Hold 22 blood tubes upright in a round centrifuge bucket. Two of these parts are stacked in each of four buckets, so we need 9,600 a year.

Datum is the bucket's axis, at the plane of the tube bottoms. The bucket's bore is 98.4 mm. A flat stem, 6 mm in x and 20 mm in y, rises on the axis and must line the parts up. Tubes are 12.6 mm across: eight on a 22.2 mm radius and fourteen on 39.2 mm, each circle starting on +x. Round the tube feet stand cups, 14 mm across and 4 mm high. The stem's socket measures 9.2 x 23.2 mm.

Closures begin 88 mm up, and the stack should stay below 80 mm so that fingers can grip them.

At speed the parts feel up to about 4,000 g towards the tube bottoms. They are autoclaved at 121 °C.

At 4,000 g the part's own weight is the load, so it should be light and hollow. I make it in polypropylene: a 3 mm top plate on a thin skirt, 32 mm high. Two make 64 mm, well below the closures.

Without support the plate would sag between its edges. Two round ribs carry it, at 13.4 and 30.7 mm radius, where they pass inside and between the tube circles and clear the cups. Stacked parts stand rib over rib. Each weighs about 38 g, so the lower one's foot carries some 2.7 kN on 930 mm², about 3 MPa.

The 22 holes are 13.5 mm, with a small countersink that guides the tube in. The slot for the stem has 0.1 mm of play a side and keeps the holes of both layers in line.

At this volume a mould pays. Skirt and ribs taper for release, and walls stay between about 1.4 and 3 mm.

The part in OpenSCAD (millimetres):

```openscad
// Adapter layer.

$fn = 192;

ADAPTER_D = 97.5;
ADAPTER_T = 3;
LAYER_H = 32;
TUBE_HOLE = 13.5;
TUBE_RINGS = [[22.2, 8], [39.2, 14]];  // radius, count
STEM = [6, 20];
SINK = 0.6;  // countersink depth, at 45 degrees
eps = 0.01;

r = ADAPTER_D / 2;

module ring(r, count) {
    for (i = [0 : count - 1])
        rotate([0, 0, 360 * i / count])
            translate([r, 0, 0])
                children();
}

module tube_hole() {
    translate([0, 0, LAYER_H - ADAPTER_T - eps])
        cylinder(d = TUBE_HOLE, h = ADAPTER_T + 2 * eps);
    translate([0, 0, LAYER_H - SINK])
        cylinder(r1 = TUBE_HOLE / 2, r2 = TUBE_HOLE / 2 + SINK + eps, h = SINK + eps);
}

module body() {
    rotate_extrude() {
        polygon([
            [0, LAYER_H],
            [r - 0.4, LAYER_H],
            [r, 0],
            [r - 1.8, 0],
            [r - 2.2, LAYER_H - ADAPTER_T - 0.4],
            [r - 2.6, LAYER_H - ADAPTER_T],
            [0, LAYER_H - ADAPTER_T]
        ]);
        // ribs between the tubes carry the plate at speed
        for (rib = [13.4, (TUBE_RINGS[0][0] + TUBE_RINGS[1][0]) / 2])
            polygon([
                [rib - 0.7, 0],
                [rib + 0.7, 0],
                [rib + 1, LAYER_H - ADAPTER_T],
                [rib - 1, LAYER_H - ADAPTER_T]
            ]);
    }
}

difference() {
    body();
    for (tubes = TUBE_RINGS)
        ring(tubes[0], tubes[1])
            tube_hole();
    cube([STEM[0] + 0.2, STEM[1] + 0.2, 3 * LAYER_H], center = true);
}
```
